Needed: the pinion on a servo motor that turns a robot's waist, 300 a year. All depths are measured down the shaft from its shoulder.

- Shaft: 22 mm diameter, 47 mm long below the shoulder, with a 6 × 6 × 22 parallel key and an M6 thread in its end. A 26 mm washer and screw go there.
- Mating gear: module 1.5, 103 teeth, 20° pressure angle, axis 97.5 mm away, face from 31 to 46 mm deep.
- Torque 6.4 N m continuous, 12 N m peak, both directions, up to 3,000 rpm, in grease.
- It goes in with the motor, into a well 60 mm across.

The gears share 130 teeth at this centre distance, so the pinion gets 27 and the ratio is 3.81. It turns nearly four times as often as its mate and wears first. I make it of 16MnCr5, hobbed and case-hardened to 60 HRC, with the bore ground afterwards.

It is 47.5 mm long on a 47 mm shaft. The washer therefore presses on the pinion, not on the shaft's end, and clamps it against the shoulder. The teeth fill the lower 19 mm, from 28.5 to 47.5 mm deep, and overlap the mating face by at least 1.5 mm at each side.

The rest is a 34 mm hub. That is smaller than the 36.75 mm root circle, so the hob can run out over it. A keyway is broached through the whole length, 2.8 mm above the bore. At its corners it leaves 2.9 mm of metal in the hub and 4.3 under the teeth.

The model, in build123d:

```python
"""Waist pinion. z = 0 is its lower end, 47.5 mm deep, where the washer bears; +z runs up the shaft to the shoulder."""

import math
from collections import namedtuple
from build123d import *

DRAFT = 1.5
LEAD_IN = 0.5


def polar(r, angle):
    return r * math.cos(math.radians(angle)), r * math.sin(math.radians(angle))


def corners(w, h):
    return [(w / 2, h / 2), (-w / 2, h / 2), (-w / 2, -h / 2), (w / 2, -h / 2)]


def top(z, x=0, y=0):
    return Plane((x, y, z), (1, 0, 0), (0, 0, 1))


def turned(profile, plane=Plane.XY, round_off=()):
    """The (radius, height) outline revolved about the plane's normal; round_off: (corner number, radius)."""
    with BuildPart(mode=Mode.PRIVATE) as part:
        with BuildSketch(Plane.XZ) as section:
            Polygon(*profile, align=None)
            for k, r in round_off:
                fillet(section.vertices().sort_by_distance((*profile[k], 0))[0], r)
        revolve(axis=Axis.Z)
    return part.part.moved(plane.location)


def rod(d, low, high, plane=Plane.XY):
    return Solid.make_cylinder(d / 2, high - low, plane.offset(low))


def outline(points, radius=0):
    """A face from corners (x, y) or (x, y, own radius); a point in a list of its own is the middle of an arc."""
    stops = [p for p in points if not isinstance(p, list)]
    with BuildSketch(mode=Mode.PRIVATE) as sketch:
        with BuildLine():
            for k, p in enumerate(points):
                if not isinstance(p, list):
                    q, r = points[(k + 1) % len(points)], points[(k + 2) % len(points)]
                    ThreePointArc(p[:2], q[0], r[:2]) if isinstance(q, list) else Line(p[:2], q[:2])
        make_face()
        for p in stops:
            if r := p[2] if len(p) > 2 else radius:
                fillet(sketch.vertices().sort_by_distance((*p[:2], 0))[0], r)
    face = sketch.sketch.face()
    return face if face.normal_at().Z > 0 else -face


def drafted(face, plane, height, draft=DRAFT, edge=0):
    """The face raised from the plane, narrowing by the draft, with the edges of its end rounded."""
    face, way = face.moved(plane.location), plane.z_dir * height
    solid = Solid.extrude_taper(face, way, draft) if draft else Solid.extrude(face, way)
    return solid.fillet(edge, solid.edges().group_by(Axis(plane.origin, way))[-1]) if edge else solid


def oblong(w, h, r, x=0, y=0):
    return outline([(x + a, y + b) for a, b in corners(w, h)], r)


Motor = namedtuple("Motor", "square notch flange pilot pilot_h circle screw shaft shaft_length body length rotor")
BIG_MOTOR = Motor(130, 42, 14, 110, 5, 145, 8, 22, 55, 169, 186, 64)
KEY_W = 6
MODULE = 1.5
PINION_TEETH = 27
BACKLASH = 0.15
PINION_L, PINION_W, PINION_HUB_D = 47.5, 19, 34


def lathe_part(outside, inside=()):
    low, high = outside[0][1], outside[-1][1]
    with BuildPart(mode=Mode.PRIVATE) as part:
        add(turned([(0, low), *outside, (0, high)]))
        for bore in inside:
            add(turned([(0, bore[0][1]), *bore, (0, bore[-1][1])]), mode=Mode.SUBTRACT)
    return part.part


def steps(*lengths, start=0, edge=LEAD_IN, hollow=False):
    """A stepped profile from (diameter, length) pairs, with every outside corner broken by edge."""
    points, z, way = [], start, 1 if hollow else -1
    for k, (d, length) in enumerate(lengths):
        r = d / 2
        for at, toward, other in ((z, 1, k - 1), (z + length, -1, k + 1)):
            step = (lengths[other][0] - d) * way if 0 <= other < len(lengths) else math.inf
            e = min(edge, step / 2)
            corner = [(r + way * e, at), (r, at + toward * e)][::toward] if step > 0 else [(r, at)]
            points += [p for p in corner if not points or math.dist(p, points[-1]) > 1e-6]
        z += length
    return points


def gear_outline(teeth):
    """Involute teeth, 20 degrees, one of them on +x."""
    pitch, angle = MODULE * teeth / 2, math.radians(20)
    base, tip, root = pitch * math.cos(angle), pitch + MODULE, pitch - 1.25 * MODULE
    involute = lambda a: math.tan(a) - a
    half = lambda r: math.degrees((math.pi * MODULE - BACKLASH) / 4 / pitch + involute(angle) - involute(math.acos(min(base / r, 1))))
    foot = max(base, root + 0.3 * MODULE)
    heel, gap = half(foot) + math.degrees(0.15 * MODULE / root), 360 / teeth
    with BuildLine(mode=Mode.PRIVATE) as tooth:
        for s in (1, -1):
            Line(polar(root, s * heel), polar(foot, s * half(foot)))
            ThreePointArc(*[polar(r, s * half(r)) for r in (foot, pitch, tip)])
        ThreePointArc(polar(tip, -half(tip)), (tip, 0), polar(tip, half(tip)))
        Line(polar(root, heel), polar(root, gap - heel))
    face = Face(Wire([edge.rotate(Axis.Z, k * gap) for k in range(teeth) for edge in tooth.edges()]))
    return face if face.normal_at().Z > 0 else -face


PINION_D = MODULE * (PINION_TEETH + 2)


def cut_teeth(teeth, d, width):
    add(rod(d + 2, 0, width) - drafted(gear_outline(teeth), top(0), width, 0), mode=Mode.SUBTRACT)


KEYWAY_TO = 2.8  # over the bore
PINION_OUTSIDE = steps((PINION_D, PINION_W), (PINION_HUB_D, PINION_L - PINION_W))
PINION_INSIDE = [steps((BIG_MOTOR.shaft, PINION_L), hollow=True)]


def keyway(shaft, low, high):
    return drafted(oblong(shaft / 2 + KEYWAY_TO, KEY_W, 0, (shaft / 2 + KEYWAY_TO) / 2), top(low), high - low, 0)


with BuildPart() as part:
    add(lathe_part(PINION_OUTSIDE, PINION_INSIDE))
    cut_teeth(PINION_TEETH, PINION_D, PINION_W)
    add(keyway(BIG_MOTOR.shaft, 0, PINION_L), mode=Mode.SUBTRACT)

result = part.part
```
